In a telescopic boom, a 60 mm square aluminium tube slides out of a 75 mm one with a 3 mm wall. We need half of the guide at the larger tube's mouth, covering two adjoining walls; a second piece covers the other two. The tubes vary by a few tenths of a millimetre, yet play must stay at 0.05 mm a side. An adjustable strip, nominally 0.5 mm thick, lines the larger tube for that. The load on one wall reaches 700 N, at 0.4 m/s with grease. The part must also steer a 15 mm cable chain that runs parallel to the boom, 35 mm to one side of the boom's axis and 57.5 mm out from it. 36 a year.

Making the guide as an angle is what lets the strip work: one half moves diagonally and closes the play on both its walls. At the split corners the halves stand 2 mm apart, so they never touch before the play is set.

Acetal slides well on anodised aluminium. The walls are 3.95 mm thick, which fills the 4.5 mm between the tubes less strip and play. With 30 mm inside the tube and a 5 mm flange, the contact is 35 mm long. On the flat 50 mm of a wall, 700 N makes 0.4 MPa.

The flange stops against the tube's end and grows outwards into an eye with an 18 mm hole for the chain. Two 5.7 mm side holes take the tips of M5 screws set in the tube's wall, with room for the adjustment. It is milled from plate, and the side holes are drilled in a jig.

CAD program (OpenSCAD, mm):

```openscad
// Middle mouth bush.

$fn = 96;
eps = 0.01;

BOOM_WALL = 3;
BOOM_R = 6;
MIDDLE = 75;
SLIDER = 60;
SLIDER_R = 5;
// greased acetal guides, set by their shims to so much play a side
GUIDE_L = 30;
GUIDE_PLAY = 0.05;
MOUTH_T = 5;
// each guide is two angles, parted at two corners, on a laminated shim that is peeled to suit the tubes
GUIDE_SHIM = 0.5;
GUIDE_SLIT = 2;
TIP_HOLE = 5.7;
// the cable chain is a loop with two runs, each CHAIN_R to one side of the boom's axis and CHAIN_Y out from it; the moving run passes through this part
CHAIN_D = 15;
CHAIN_R = 35;
CHAIN_Y = 57.5;

tube = MIDDLE;
runner = SLIDER;

plug = tube / 2 - BOOM_WALL - GUIDE_SHIM;
rim = tube / 2 + 1;
eye = CHAIN_D / 2 + 7;

right = [
    [rim, -rim, BOOM_R + 1],
    [rim, rim - 30, 12],
    [CHAIN_R + eye, rim - 10, 12],
    [CHAIN_R + eye, CHAIN_Y + eye, 8]
];
left = [
    [CHAIN_R - eye, CHAIN_Y + eye, 8],
    [CHAIN_R - eye, rim, 9],
    [-rim, rim, BOOM_R + 1],
    [-rim, -rim, BOOM_R + 1]
];

function xy(p) = [p[0], p[1]];
function unit(v) = v / norm(v);

// The arc that rounds corner p, between its neighbours a and b.
function corner(a, p, b, r) =
    let (
        u = unit(a - p),
        v = unit(b - p),
        half = acos(u * v) / 2,
        centre = p + unit(u + v) * r / sin(half),
        start = p + u * r / tan(half) - centre,
        from = atan2(start[1], start[0]),
        sweep = -sign(cross(u, v)) * (180 - 2 * half),
        steps = ceil(abs(sweep) / 360 * $fn)
    )
    [for (i = [0 : steps]) centre + r * [cos(from + sweep * i / steps), sin(from + sweep * i / steps)]];

// A polygon; the third number rounds that corner.
module outline(points) {
    n = len(points);
    polygon([
        for (i = [0 : n - 1])
            each corner(xy(points[(i + n - 1) % n]), xy(points[i]), xy(points[(i + 1) % n]), points[i][2])
    ]);
}

// A square block about the axis, between those heights, with its upright edges rounded.
module block(half, z, r) {
    translate([0, 0, z[0]])
        linear_extrude(z[1] - z[0])
            offset(r)
                square(2 * (half - r), center = true);
}

// Tapped in the tube's wall, and set with 1.5 Nm and thread locker; their tips hold the bush in shear.
module mouth_screws() {
    for (y = [-20, 20])
        translate([runner / 2, y, 10])
            rotate([0, 90, 0])
                cylinder(d = TIP_HOLE, h = plug - runner / 2 + eps);
}

// Keeps the walls that look to +x and +y.
module angle_half() {
    size = 4 * rim;
    intersection() {
        children();
        rotate([0, 0, 45])
            translate([GUIDE_SLIT / 2, -size / 2, -MOUTH_T - 1])
                cube([size, size, MOUTH_T + GUIDE_L + 2]);
    }
}

angle_half()
    difference() {
        union() {
            translate([0, 0, -MOUTH_T])
                linear_extrude(MOUTH_T)
                    outline(concat(right, left));
            block(plug, [0, GUIDE_L], 4);
        }
        block(runner / 2 + GUIDE_PLAY, [-MOUTH_T - eps, GUIDE_L + eps], SLIDER_R);
        mouth_screws();
        translate([CHAIN_R, CHAIN_Y, -MOUTH_T - eps])
            cylinder(d = CHAIN_D + 3, h = MOUTH_T + 2 * eps);
    }
```
